- Purpose: joins a 60 mm servo to the bearing housing of a linear stage and keeps the motor in line with the screw.
- All positions are from the screw's axis, as (across, up).
- Motor side: 50 mm spigot; four M5 screws at 45° on a 70 mm circle, coming through the motor's own flange.
- Housing side: a flat face 60 wide, from 29 below the axis to 20 above. M4 threads at (±25, 16.5) and (±16.1, -23.9). Two 4 mm dowels at (±25, -14) stand 4 mm proud.
- A 30 mm coupling turns in the middle.
- The machine bed is 42 below the axis and must not be touched. The stage may be at most 90 wide.
- Torque: 1.9 N m peak, reversing. Dry factory air.
- Yearly need: 1,500.

Alignment is the main demand, and it rests on the pilot being true to the dowel holes, which open on the other face. So the flange is milled from 6061-T6 plate, with the pilot and the through bore behind it cut in one set-up; it is then turned over, and the dowel holes are reamed at places measured from that bore. It is anodised.

It is 12 mm thick. The 50 H7 pilot is 7 mm deep, and a 38 mm bore behind it leaves 4 mm all round the coupling. The motor's M5 screws have threads right through.

The M4 screws sit in counterbores 4.7 mm deep, so their 4 mm heads stay below the motor's face. At the lower pair the 8 mm counterbores just break into the pilot, but the 7 mm heads stay 0.3 mm outside the spigot.

Two holes of 4.02 mm, 5 mm deep, slip over the dowels, so the flange comes off and returns to the same place. The lower edge stops 2 mm above the bed, and the width is 74 mm.

The part in build123d (millimetres):

```python
"""Motor flange.

x runs across, y from the motor's face toward the housing, z up from the machine bed; the screw's axis is at x = 0, z = 42.
"""

import math
from build123d import *

CLEAR = {3: 3.4, 4: 4.5, 5: 5.5}
COUNTERBORE = {3: 6.5, 4: 8, 5: 9.5}
edge_break = 0.4
lead_in = 0.5
axis_z = 42  # the screw above the machine bed
relief_w, relief_h, relief_slope = 26.5, 2, 3  # the hollow in the middle of the lower edge
flange_t, flange_w, flange_upper_w = 12, 74, 65
flange_bottom, flange_top, flange_r = 2, 71.5, 4.5
flange_knee, flange_neck = 47, 52.3
flange_foot_w, flange_heel, heel_waist = 66.5, 7, (1.5, 3)
pilot_d, pilot_depth, flange_bore = 50, 7, 38
motor_pcd, motor_thread = 70, 5
flange_sink = 4.7
upper_screw_x, upper_screw_z = 25, 58.5
lower_screw_r, lower_screw_angle = 28.8, 34  # the counterbores break into the pilot; the heads clear the motor's spigot
dowel_x = 25
dowel_z = 28
dowel_slip = 4.02
dowel_hole_depth = 5


def pairs(*points):
    """Each point and its mirror image in x."""
    return [(side * x, other) for x, other in points for side in (-1, 1)]


def corners(pcd):
    """Four holes at 45 degrees on a circle round the screw, as (x, z)."""
    half = pcd / 2 * math.sqrt(0.5)
    return pairs((half, axis_z - half), (half, axis_z + half))


motor_holes = corners(motor_pcd)
flange_holes = pairs((upper_screw_x, upper_screw_z), (lower_screw_r * math.sin(math.radians(lower_screw_angle)), axis_z - lower_screw_r * math.cos(math.radians(lower_screw_angle))))
dowel_holes = pairs((dowel_x, dowel_z))
HIGH = (Align.CENTER, Align.CENTER, Align.MAX)
ALONG = (0, 1, 0)
ON_AXIS = [(0, axis_z)]


def front(y, points):
    """Places on a face that looks toward the motor."""
    return [Location((x, y, z), (90, 0, 0)) for x, z in points]


def rear(y, points):
    """Places on a face that looks away from the motor."""
    return [Location((x, y, z), (-90, 0, 0)) for x, z in points]


def bored(d, depth, mouth=lead_in):
    """A bore with a lead-in chamfer, at the current locations."""
    Cylinder(d / 2, depth, align=HIGH, mode=Mode.SUBTRACT)
    Cone(d / 2, d / 2 + mouth, mouth, align=HIGH, mode=Mode.SUBTRACT)


def symmetric(half):
    """A section from the corners (x, z, radius) of its right half, listed from the bottom up."""
    points = half + [(-x, z, r) for x, z, r in reversed(half)]
    with BuildSketch() as section:
        Polygon(*[(x, z) for x, z, _ in points], align=None)
        for radius in sorted({r for _, _, r in points if r}):
            fillet([section.vertices().sort_by_distance((x, z, 0))[0] for x, z, r in points if r == radius], radius)
    return section.sketch


def plate_foot():
    """The right half of the lower edge, from the middle outward."""
    return [
        (relief_w / 2 - relief_slope, flange_bottom + relief_h, 5), (relief_w / 2, flange_bottom, 2), (flange_foot_w / 2, flange_bottom, 1),
        (flange_foot_w / 2 + heel_waist[0], flange_bottom + heel_waist[1], 5), (flange_w / 2, flange_heel, 1),
    ]


def flange_section():
    return symmetric(plate_foot() + [(flange_w / 2, flange_knee, 4), (flange_upper_w / 2, flange_neck, 5), (flange_upper_w / 2, flange_top, flange_r)])


with BuildPart() as flange:
    extrude(Plane.XZ * flange_section(), flange_t, dir=ALONG)
    faces = flange.edges().group_by(Axis.Y)
    chamfer(faces[0] + faces[-1], edge_break)
    with Locations(front(0, ON_AXIS)):
        bored(pilot_d, pilot_depth, edge_break)
        Hole(flange_bore / 2)
    with Locations(front(0, motor_holes)):
        CounterSinkHole(motor_thread / 2, motor_thread / 2 + lead_in, counter_sink_angle=90)
    with Locations(front(0, flange_holes)):
        CounterBoreHole(CLEAR[4] / 2, COUNTERBORE[4] / 2, flange_sink)
    with Locations(rear(flange_t, dowel_holes)):
        bored(dowel_slip, dowel_hole_depth, edge_break)

result = flange.part
```
